In a robot hand's thumb drive, a pinion turns a wheel on parallel axes 13.5 mm apart, and this block supports the outer ends of both; 150 a year. Take the origin on the wheel's axis at its outer face, x outward, y toward the frame and z toward the thumb: the wheel's 4.46 mm journal runs out to x = 4.5, and the pinion's, of the same diameter, lies at y = 1.4, z = -13.4 and ends at x = 3.3. Each runs in a pressed bush 5.32 mm in diameter and 2.3 mm long, flared to 5.9 mm at the gear end; the frame's flat lies at y = 5.5 with M2 threads at x = 3.05, z = -19.8 and z = 8, and a stalled thumb can load the wheel's bush with about 640 N. The pinion's teeth reach out to x = 0.4, and a finger servo's ear and its post on the frame begin at x = 5.7.

Gear mesh depends on the distance between the two axes, so both bushes sit in one piece and their seats are bored in one holding. Separate brackets would add the scatter of their screws to the 13.5 mm.

I mill it from 6061. Between its flare and the chamfer at its far end, a bush bears on 1.7 mm of the seat. The worst load presses the seat with 640 / (5.3 × 1.7) = 71 MPa, well within that alloy, so nothing stronger is needed.

The block is 4.7 mm thick and starts 0.7 mm from the wheel. The seats are 5.3 mm and go right through, so the wheel's journal can float endways without touching a floor. A chamfer on the gear side stops each bush's flare. Round the wheel's seat the block reaches 5.8 mm out from the axis, and 5.5 mm toward the frame, which leaves at least 2.85 mm of wall. The pinion's end is slimmer.

Feet 3 mm thick reach out to both sides for the M2 screws, which are driven from the palm side.

The part in CadQuery (millimetres):

```python
"""Bearing block. It holds the bushes of wheel and pinion at their centre distance. x runs outward along the wheel's axis, y to the frame.
The origin lies on that axis in the block's gear-side face, 0.7 mm out from the wheel's outer face."""

import math
import cadquery as cq


def polar(radius, degrees):
    return radius * math.cos(math.radians(degrees)), radius * math.sin(math.radians(degrees))


LEAD_IN = 0.3
CLEAR = {1.6: 1.8, 2: 2.2, 2.5: 2.7, 3: 3.4}
CHEEK_R = 3.8
OUTPUT_BUSH_D = 5.3
MODULE = 0.5
PINION_TEETH = 18
WHEEL_TEETH = 36
DECK_Y = (-2.5, 2.5)
SWING_Y, SWING_Z = -8, 18
SWING_OUTPUT = polar(MODULE * (PINION_TEETH + WHEEL_TEETH) / 2, 96)
BLOCK_L = 4.7
BLOCK_BOSS_R = 5.8
BLOCK_SCREW_Z = (-1.8, 26)
BLOCK_FOOT_T = 3
FAR = 60


def outline(*corners):
    """A block of length BLOCK_L through corners (y, z) or (y, z, radius)."""
    body = cq.Workplane("YZ").polyline([c[:2] for c in corners]).close().extrude(BLOCK_L)
    for y, z, radius in (c for c in corners if len(c) == 3):
        corner = cq.selectors.NearestToPointSelector((BLOCK_L / 2, y, z))
        body = body.edges("|X").edges(corner).fillet(radius)
    return body


def output_seat(depth):
    """The seat of an output bush along x, from its chamfered mouth at x = 0."""
    radius = OUTPUT_BUSH_D / 2
    return (
        cq.Workplane("XY")
        .polyline([(-2, 0), (-2, radius + LEAD_IN + 2), (LEAD_IN, radius), (depth, radius), (depth, 0)])
        .close()
        .revolve(360, (0, 0, 0), (1, 0, 0))
    )


base = DECK_Y[0] - SWING_Y
foot = base - BLOCK_FOOT_T
low, high = (at - SWING_Z for at in BLOCK_SCREW_Z)
y, z = -SWING_OUTPUT[0], -SWING_OUTPUT[1]

block = outline(
    (base, low - CLEAR[2]), (base, high + CLEAR[2]), (foot, high + CLEAR[2]), (foot, BLOCK_BOSS_R), (-BLOCK_BOSS_R, BLOCK_BOSS_R, BLOCK_BOSS_R - 0.5),
    (-BLOCK_BOSS_R, -BLOCK_BOSS_R / 2, 5), (y - CHEEK_R - 0.5, z - CHEEK_R, 3), (foot, z - CHEEK_R), (foot, low - CLEAR[2]))

for centre in ((0, 0, 0), (0, y, z)):
    block = block.cut(output_seat(BLOCK_L).translate(centre))

screws = (
    cq.Workplane("XZ")
    .pushPoints([(BLOCK_L / 2, low), (BLOCK_L / 2, high)])
    .circle(CLEAR[2] / 2)
    .extrude(-FAR)
)
block = block.cut(screws)

result = block
```
